- Gives a small robot's wheels their grip on concrete, timber and dust.
- Seat on the rim: 94 mm across and 14 mm wide, between lips of 96 mm. Round its middle are twelve radial holes of 5 mm, evenly spaced and at least 2.5 mm deep. The rim is ABS.
- Outside diameter 100 mm; at full steering a neighbouring wheel leaves only 0.4 mm beyond that.
- Drive torque up to 3.1 N m when the wheel is blocked; the tyre must not creep round.
- Must be fitted by hand over the lips.
- 36 a year, with about €2,000 for tooling.

At 36 a year one small two-part mould is affordable, and it does what a strip cut from sheet can't: it makes a ring without a joint, with pegs in one piece. I use natural rubber for grip and stretch.

The bore is moulded at 93 for the 94 seat, so the tyre sits about 1% stretched and lies tight while it is bonded. Twelve 5 mm pegs stand 1.5 mm in from the moulded bore, so on the rim they reach 1.5 mm below the seat, and fall into its holes. They place the tyre and back up the glue.

A blocked wheel puts 3.1 N m / 47 mm = 66 N on the bond. If only 15 mm of tread is pressed down, that is 66 / (14 × 15) = 0.3 MPa. The section is plain, with 1 mm rounds at the shoulders, which also add a little room for the passing wheel. The mould parts on the middle plane, through the pegs.

The outside is moulded at 99, because rubber keeps its volume: with the bore stretched to 94 the outer radius becomes √(47² + 49.5² − 46.5²) = 49.97 mm, so the wheel measures 99.9. Moulded at 100, it would grow to √(47² + 50² − 46.5²) = 50.47 mm. That is 0.47 mm more on the radius, where the passing wheel leaves 0.4, and only the rounded shoulders would then keep the two apart.

The part in build123d (millimetres):

```python
"""Tyre."""

import math
from build123d import *

WHEEL_D = 100
TYRE_W = 14
TYRE_R = 1
TYRE_SEAT = 94
TYRE_STRETCH = 1
PEG_D, PEG_L, PEG_COUNT = 5, 2, 12  # pegs key the bonded tyre to its rim


def polar(circle, angles):
    return [(circle / 2 * math.cos(math.radians(a)), circle / 2 * math.sin(math.radians(a))) for a in angles]


def rounds(plane, spots, d, length, mode=Mode.ADD):
    """Posts, or with Mode.SUBTRACT holes, from a plane along its normal."""
    with BuildSketch(plane) as circles:
        with Locations(*spots):
            Circle(d / 2)
    extrude(circles.sketch, amount=length, dir=plane.z_dir, mode=mode)


def outline(plane, corners, radius=0, inset=0):
    """A polygon, drawn in by inset, with rounded corners. A corner (u, v, r) has a radius of its own."""
    points = [c[:2] for c in corners]
    clockwise = sum(a[0] * b[1] - a[1] * b[0] for a, b in zip(points, points[1:] + points[:1])) < 0
    with BuildSketch(plane) as sketch:
        Polygon(*(points[::-1] if clockwise else points), align=None)
        for corner in corners:
            if r := corner[2] if len(corner) > 2 else radius:
                fillet(sketch.vertices().sort_by_distance((*corner[:2], 0))[0], r)
        if inset:
            offset(amount=-inset, kind=Kind.INTERSECTION)
    return sketch.sketch


def turned(profile):
    """A body of revolution about z from corners (diameter, z) or (diameter, z, fillet)."""
    with BuildPart() as body:
        revolve(outline(Plane.XZ, [(c[0] / 2, *c[1:]) for c in profile]), axis=Axis.Z)
    return body.part


def radial_planes(d, z, count):
    """Planes that touch a cylinder at even steps; their normals point outward."""
    return [Plane((x, y, z), x_dir=(0, 0, 1), z_dir=(x, y, 0)) for x, y in polar(d, range(0, 360, 360 // count))]


def peg_planes(z):
    return radial_planes(TYRE_SEAT, z, PEG_COUNT)


bore, outside = TYRE_SEAT - TYRE_STRETCH, WHEEL_D - TYRE_STRETCH  # as moulded; stretched onto its seat it measures 99.9 outside
with BuildPart() as tyre:
    add(turned([(bore, -TYRE_W / 2), (outside, -TYRE_W / 2, TYRE_R), (outside, TYRE_W / 2, TYRE_R), (bore, TYRE_W / 2)]))
    for plane in peg_planes(0):
        rounds(plane, [(0, 0)], PEG_D, -PEG_L)

result = tyre.part
```
